The filler neck of our spraying drone needs a support that carries the cap's tightening torque, 1.7 N m, down to the aluminium deck. The pipe below the neck must feel none of it.

Heights are from the deck's top, on the filler's vertical axis. The neck has a 48 mm round boss with two flats 36 mm apart, facing ±x. Its underside is at 99.5 mm, and the neck widens from 111.5 mm up. It has pilot holes for two 2.9 mm screws at 105.5 mm, in its round ±y sides. Below the boss a 32 mm pipe runs down through the deck; a weld bead at 89.5 mm needs 35 mm to pass.

The deck offers M3 nuts at x ±24, y ±27. Keep within x ±31 and y ±37, as packs, plugs and the rubber edging of the plugs' window lie beyond. Spray may be spilt here. Yearly need: 500.

Torque is the real load, so the bracket grips the neck by its flats. The cup's flats stand 0.1 mm off on each side at its floor and, with 0.7° of draft, 0.23 mm at its rim. The corners of the boss are 32 mm apart along a flat, so 1.7 N m presses there with about 53 N.

I mould it upright in glass-filled nylon as a hollow tower with 2 mm walls, which thin to 1.55 mm at the corners of the cup's rim. It widens downward by 1.3° a side, so it leaves the mould without slides. Its section follows the boss, round with two flats, and leaves the foot's four corners to the deck's screws.

The cup's floor is at 99.5 mm and its rim at 110.5 mm, 1 mm under the widening neck. A 35.5 mm hole lets pipe and weld bead through from above. Two 3.4 mm holes, drilled afterwards, take the neck's screws.

The foot is 58 × 64 mm and 2.5 mm thick. A 1 mm fillet joins it to the tower.

The model, in CadQuery:

```python
"""Filler bracket. A tower on the deck, whose top lies at z = 442.5 here. The neck stands in its cup, held by two screws; its flats take the cap's torque, and pipe and weld take none."""

import math
import cadquery as cq

ARM_Z = 420
SIDES = (1, -1)
CLEAR_M3 = 3.4
DRAFT = math.tan(math.radians(0.7))         # of moulded ribs, bosses and bores
PLATE_T = 1.5
CLAMP_H = 21
DECK_Z = ARM_Z + CLAMP_H
DECK_TOP = DECK_Z + PLATE_T
FILLER_D = 32
NECK_FOOT, NECK_SEAT, NECK_BOSS, NECK_FLATS, CUP_TOP = 532, 542, (48, 554), 36, 553   # the neck's boss has two flats, which the bracket's cup grips
FILLER_SCREWS = [(s * 24, t * 27) for s in SIDES for t in SIDES]
TOWER_WALL = 2
TOWER_CORNER = 6
TOWER_DRAFT = math.tan(math.radians(1.3))
TOWER_FOOT = (58, 64)
CUP_PLAY = 0.1
NECK_SCREW_Z = 548
TOWER_R = NECK_BOSS[0] / 2 + CUP_PLAY + TOWER_WALL
FILLER_FLANGE = 2.5


def flatted_cone(r0, r1, flat0, flat1, z0, z1):
    """A cone about z with two flats, each at flat0 from the axis at z0 and at flat1 at z1."""
    cone = cq.Workplane("XZ").polyline([(0, z0), (r0, z0), (r1, z1), (0, z1)]).close().revolve(360, (0, 0, 0), (0, 1, 0))
    flats = cq.Workplane("XZ").polyline([(flat0, z0), (flat1, z1), (-flat1, z1), (-flat0, z0)]).close().extrude(40, both=True)
    return cone.intersect(flats)


def tower(wall, z0, z1):
    """The filler bracket's body, round with two flats, so far inside its skin."""
    r0, r1 = (TOWER_R - wall + TOWER_DRAFT * (CUP_TOP - z) for z in (z0, z1))
    flat = (NECK_BOSS[0] - NECK_FLATS) / 2
    body = flatted_cone(r0, r1, r0 - flat, r1 - flat, z0, z1)
    body = body.edges("not(<Z or >Z)").fillet(TOWER_CORNER - wall)
    if wall:
        body = body.edges(">Z").fillet(wall / 2)
    return body


def tower_cup():
    """The seat of the neck's boss, and the way through it, with room for the weld's bead."""
    r = NECK_BOSS[0] / 2 + CUP_PLAY
    flat = NECK_FLATS / 2 + CUP_PLAY
    growth = DRAFT * (CUP_TOP - NECK_SEAT)
    bore = cq.Workplane("XY", origin=(0, 0, NECK_FOOT)).circle((FILLER_D + 3.5) / 2).extrude(CUP_TOP - NECK_FOOT)
    return flatted_cone(r, r + growth, flat, flat + growth, NECK_SEAT, CUP_TOP).union(bore)


def filler_bracket_blank():
    flange_top = DECK_TOP + FILLER_FLANGE
    return (
        cq.Workplane("XY", origin=(0, 0, DECK_TOP))
        .rect(*TOWER_FOOT)
        .extrude(FILLER_FLANGE)
        .edges("|Z")
        .fillet(5)
        .faces(">Z")
        .workplane()
        .pushPoints(FILLER_SCREWS)
        .hole(CLEAR_M3)
        .union(tower(0, DECK_TOP, CUP_TOP))
        # the tower's foot on the flange
        .edges(cq.selectors.BoxSelector((-TOWER_R, -TOWER_R, flange_top - 0.1), (TOWER_R, TOWER_R, flange_top + 0.1)))
        .fillet(TOWER_WALL / 2)
        .cut(tower(TOWER_WALL, DECK_Z, NECK_SEAT - TOWER_WALL))
        .cut(tower_cup())
    )


neck_screws = cq.Workplane("XZ", origin=(0, 0, NECK_SCREW_Z)).circle(CLEAR_M3 / 2).extrude(30, both=True)

result = filler_bracket_blank().cut(neck_screws)
```
